The hydraulic damper of a prosthetic knee pushes on a fork of the knee head through a cross pin, which is to be designed. Distances count from the fork's middle plane.

- Fork: two aluminium cheeks, each from 7.2 to 18 mm, bored 10.00 mm.
- Damper's eye, between them: a PTFE-lined bush, 10.02 mm bore and 12 mm long, which swings on the pin at every step.
- Load: 10.8 kN across the pin when the damper's relief valve opens.
- Room: 23 mm to either side.
- The damper is exchanged in service, so the pin must come out sideways without a press.
- Sweat may reach it.
- Need: 1,000 a year.

Bending decides the material. Half the load, 5.4 kN, acts 3 mm from the middle and is held at the middle of a cheek, 12.6 mm out. That makes 52 N m, or 530 MPa in a 9.97 mm pin. Shear is only 69 MPa. Hardened 420 stainless bears this and resists sweat.

The pin is turned, hardened and ground. The ground surface spares the bush's PTFE lining, and 9.97 mm slides through the 10 mm cheeks by hand.

A head 14 mm across and 1.5 mm thick stops it on one side. On the other, a groove of 8 mm diameter and 1.1 mm width takes an E-clip, so one clip frees the pin. The groove starts 0.1 mm beyond the 36 mm grip, so that the clip snaps in without jamming against the cheek. The tail ends 20.8 mm from the middle, inside the room.

The model, in build123d:

```python
"""Upper pin. Z runs from the underside of its head, 18 mm from the fork's middle plane, toward the clip."""

from build123d import *

HEAD_HALF = 18
PIN_D, PIN_HEAD_D, PIN_HEAD_H, PIN_END, CLIP_GROOVE = 10, 14, 1.5, 2.8, (8, 1.1)
PIN_R, PIN_PLAY = PIN_D / 2 - 0.015, 0.1


def groove_outline(r, floor_d, z, width):
    return [(r, z), (floor_d / 2, z), (floor_d / 2, z + width), (r, z + width)]


def pin_outline(grip):
    r, groove = PIN_R, grip + PIN_PLAY
    return [(0, -PIN_HEAD_H), (PIN_HEAD_D / 2 - 0.5, -PIN_HEAD_H), (PIN_HEAD_D / 2, 0.5 - PIN_HEAD_H), (PIN_HEAD_D / 2, 0), (r, 0),
            *groove_outline(r, CLIP_GROOVE[0], groove, CLIP_GROOVE[1]), (r, grip + PIN_END - 0.5), (r - 0.5, grip + PIN_END), (0, grip + PIN_END)]


outline = pin_outline(2 * HEAD_HALF)
plane = Plane.XY

with BuildPart() as piece:
    with BuildSketch(Plane(plane.origin, x_dir=plane.x_dir, z_dir=-plane.y_dir)):
        with BuildLine():
            for a, b in zip(outline, [*outline[1:], outline[0]]):
                RadiusArc(a[:2], b[:2], b[2]) if len(b) > 2 else Line(a[:2], b)
        make_face()
    revolve(axis=Axis(plane.origin, plane.z_dir))

result = piece.part
```
